A cap is needed for the charging socket of a pool cleaner. It keeps water and dirt off the contacts and must not get lost.

- The socket's bore is 6.2 mm, with a contact pin of 2 mm in its middle that ends 1.8 mm below the face. Its flange is 13.5 mm across and stands 2 mm above the housing.
- The socket points forward and 16 degrees upward.
- The cap stays tied to the housing by a 2.2 mm screw on the crown, 39 mm behind the socket's seat and 42 mm above it. The housing between them is convex.
- Wet fingers must be able to open it, and it must hold at 3 m depth.
- Expect a few hundred openings, in sun and chlorinated water.
- Quantity: 30,000 a year.

Cap, plug and strap can be one piece if the material is soft, so it is injection moulded in TPE.

The plug goes 5 mm into the socket. It is 6 mm across near the cap and 5.4 mm at its tip, so it slides in easily; only a short bead between them, 6.56 mm across, is squeezed by 0.18 mm all round in the 6.2 mm bore. A bead seals with less pull than a plug that is tight over its whole length. A 3.2 mm hole in the plug clears the contact pin, and lets the bead give way inward.

The cap's disc covers the socket's flange and is 1.5 mm thick. Below it a tab 8 mm wide reaches out beyond the flange and lifts by 2.2 mm, so a wet fingertip gets under it.

Upward runs the strap, 3.5 x 1.2 mm. It is moulded to the housing's curve, so it lies close when shut, and ends in a 6.4 mm eye for the screw. The seal at 3 m is to be tested.

The part in CadQuery (millimetres):

```python
"""Port cap. z points out of the port, and is 0 at the socket's seat. PORT_AT and the places of the strap (TETHER) are in the cleaner's frame instead: x forward from its middle, z up from the ground. The bead on its plug seals the socket, and its strap is screwed to the crown."""

import math
import cadquery as cq

DRAFT = 1.0
FAR = 300  # beyond every face
CAP_SCREW_D = 2.2
PORT_AT = (59.1, 0, 243)
PORT_TILT = 16
PORT_FLANGE = (13.5, 2)
PORT_BORE = 6.2
PORT_CAP_T, CAP_SQUEEZE, CAP_TAB = 1.5, 0.18, (8, 12.5, 2.2)  # the tab's width, reach and rise
TETHER_X, TETHER_Z, TETHER_W, TETHER_T, TETHER_EYE_D = 20, 285.3, 3.5, 1.2, 6.4
TETHER = [(TETHER_X, TETHER_Z), (25.5, TETHER_Z, 3), (33, 277, 25), (57.1, 258, 6), (61.2, 243.6)]  # its underside: x, z


def tan(degrees):
    return math.tan(math.radians(degrees))


def polar(radius, degrees):
    return radius * math.cos(math.radians(degrees)), radius * math.sin(math.radians(degrees))


def port_plane():
    """z points out of the charging port."""
    return cq.Plane(origin=PORT_AT, xDir=(0, 1, 0), normal=(polar(1, PORT_TILT)[0], 0, polar(1, PORT_TILT)[1]))


def under_tether():
    """All that lies under the strap of the port cap, in the cleaner's frame."""
    (x0, _), (x1, z1) = TETHER[0], TETHER[-1]
    corners = [(x0 - 10, TETHER_Z), *[c[:2] for c in TETHER[1:]], (x0 - 10, z1 - 20)]
    body = cq.Workplane("XZ", origin=(0, TETHER_W / 2, 0)).polyline(corners).close().extrude(TETHER_W)
    for x, z, radius in TETHER[1:-1]:
        body = body.edges(cq.selectors.NearestToPointSelector((x, 0, z))).fillet(radius)
    return body


(wide, under), (tab, reach, rise), r = PORT_FLANGE, CAP_TAB, PORT_BORE / 2
top = under + PORT_CAP_T

# The strap, in the cleaner's frame
below = under_tether()
strap = (
    below.faces(">Y").wires().toPending().offset2D(TETHER_T).extrude(TETHER_W, combine=False)
    .cut(below)
    .intersect(
        cq.Workplane("XY", origin=(TETHER_X, 0, PORT_AT[2] + 5)).box(FAR, FAR, FAR, centered=(False, True, False))
    )
)
eye = cq.Workplane("XY", origin=(TETHER_X, 0, TETHER_Z))
strap = strap.union(eye.circle(TETHER_EYE_D / 2).extrude(TETHER_T))
strap = strap.cut(
    cq.Workplane("XY", origin=(TETHER_X, 0, TETHER_Z)).circle((CAP_SCREW_D + 0.1) / 2).extrude(TETHER_T)
)

# The raised tab
lip = (
    cq.Workplane("YZ", origin=(-tab / 2, 0, 0))
    .polyline([
        (0, under), (-wide / 2, under), (-reach, under + rise),
        (-reach, top + rise), (-wide / 2, top), (0, top),
    ])
    .close()
    .extrude(tab)
)
lip = lip.edges(
    cq.selectors.BoxSelector((-1, -wide / 2 - 0.1, under - 1), (1, -wide / 2 + 0.1, top + 1))
).fillet(3)
lip = lip.faces("<Y").edges("|Z").fillet(2.5)

# The disc and its hollow plug
cap = (
    cq.Workplane("XZ")
    .polyline([
        (0, under),
        (1.6 - tan(DRAFT) * 5, under),
        (1.6, under - 5),
        (r - 0.4, under - 5),
        (r + CAP_SQUEEZE, under - 3.4),
        (r + CAP_SQUEEZE, under - 2.8),
        (r - 0.1, under - 2),
        (r - 0.1, under),
        (wide / 2, under),
        (wide / 2 - tan(10) * PORT_CAP_T, top),
        (0, top),
    ])
    .close()
    .revolve(360, (0, 0, 0), (0, 1, 0))
    .union(lip)
    .union(cq.Workplane(obj=strap.val().moved(cq.Location(port_plane()).inverse)))
)

result = cap
```
